A servo motor's 8 mm shaft with a 3 mm key turns this part at up to 7,000 rpm, and its oval shape makes the travelling wave in a strain wave gear. It carries a flexible ball bearing, 27.2 mm in the bore and 6.5 mm wide, which is bonded on and must be pushed out 0.24 mm at two opposite lobes and drawn in as much between them. With the bearing's motor-side face as z = 0 and plus toward the motor, there is 10 mm of room ahead; the bearing's inner ring is 28.8 mm outside when round, and its cage begins at 31 mm. Peak torque is about 1.6 Nm. The customer must be able to lock the part on the shaft and pull it out again. Our grinders only do round work, and we make 3,000 a year.

The oval must be true to the bore, or the wave runs out at every turn. I make hub, disc and oval in one piece of C45, turned from bar, and finish the oval and the bore in one holding. The oval is fine milled, as we can't grind it.

It measures 27.68 × 26.68 mm. The long axis fills the bearing's bore with its 0.24 mm lift, and the short axis is 0.02 mm a side under size to leave room for adhesive. A Ø30 disc, 1.5 mm thick, stops the inner ring and stays inside the cage.

The hub is Ø14 and ends at z = 6. It has a Ø8 H7 bore with a broached 3 mm keyway, which sees 1.6 / 0.004 = 400 N at the peak. Two M3 set screws, 90° apart and clear of the key, lock it to the shaft. Two M3 threads on Ø19 take a puller.

The model, in CadQuery:

```python
"""Cam. Hub, disc and oval in one piece. The keyway and the lobes lie along X.

+Z points to the motor. The bearing's motor-side face, the brief's z = 0, is at z = 2 here.
"""

import math

import cadquery as cq

MODULE = 0.24
WAVE = MODULE  # each lobe's lift
M3 = 3
EDGE = 0.3
BREAK = 0.2
SLIP = 0.02
PILOT_H = 2
HUB_D, HUB_Z = 14, 8
DISC_D, DISC_Z = 30, 3.5
SHAFT_D, KEY_W, KEY_ACROSS = 8, 3, 9.4  # H7 bore, keyway to DIN 6885
PULLER_CIRCLE, PULLER_ANGLE = 19, 60  # from the keyway
PULLER_SINK_D, SET_SINK_D, SINK_ANGLE = 3.8, 3.6, 118
SET_ANGLES = (200, 290)
SET_Z = 5.8
BEARING_BORE = 27.2
BEARING_W = 6.5
CAM_Z = PILOT_H - BEARING_W
CAM_MAJOR, CAM_MINOR = BEARING_BORE / 2 + WAVE, BEARING_BORE / 2 - WAVE - SLIP  # full lobes; the glue's room lies between them


hub = (
    cq.Workplane("XZ")
    .moveTo(0, PILOT_H)
    .lineTo(DISC_D / 2, PILOT_H)
    .lineTo(DISC_D / 2, DISC_Z - BREAK)
    .lineTo(DISC_D / 2 - BREAK, DISC_Z)
    .lineTo(HUB_D / 2 + EDGE, DISC_Z)
    .tangentArcPoint((HUB_D / 2, DISC_Z + EDGE), relative=False)
    .lineTo(HUB_D / 2, HUB_Z - EDGE)
    .lineTo(HUB_D / 2 - EDGE, HUB_Z)
    .lineTo(0, HUB_Z)
    .close()
    .revolve(360, (0, 0, 0), (0, 1, 0))
)

oval = (
    cq.Workplane("XY", origin=(0, 0, CAM_Z))
    .ellipse(CAM_MAJOR, CAM_MINOR)
    .extrude(BEARING_W)
    .faces("<Z")
    .edges()
    .chamfer(EDGE)
)

cam = hub.union(oval)
cam = cam.faces(">Z").workplane(origin=(0, 0, HUB_Z)).hole(SHAFT_D)
cam = (
    cam.faces("<Z or >Z")
    .edges("%CIRCLE")
    .edges(cq.selectors.RadiusNthSelector(0))
    .chamfer(EDGE)
)

keyway = cq.Workplane("XY", origin=(0, 0, CAM_Z)).box(
    KEY_ACROSS - SHAFT_D / 2, KEY_W, HUB_Z - CAM_Z, centered=(False, True, False)
)
cam = cam.cut(keyway)

cam = (
    cam.copyWorkplane(cq.Workplane("XY", origin=(0, 0, DISC_Z)))
    .polarArray(PULLER_CIRCLE / 2, PULLER_ANGLE, 360, 2)
    .cskHole(M3, PULLER_SINK_D, SINK_ANGLE, depth=DISC_Z - CAM_Z)
)

for angle in SET_ANGLES:
    x, y = math.cos(math.radians(angle)), math.sin(math.radians(angle))
    side = cq.Plane(origin=(HUB_D / 2 * x, HUB_D / 2 * y, SET_Z), xDir=(0, 0, 1), normal=(x, y, 0))
    cam = (
        cam.copyWorkplane(cq.Workplane(side))
        .pushPoints([(0, 0)])
        .cskHole(M3, SET_SINK_D, SINK_ANGLE, depth=HUB_D / 2)
    )

result = cam
```
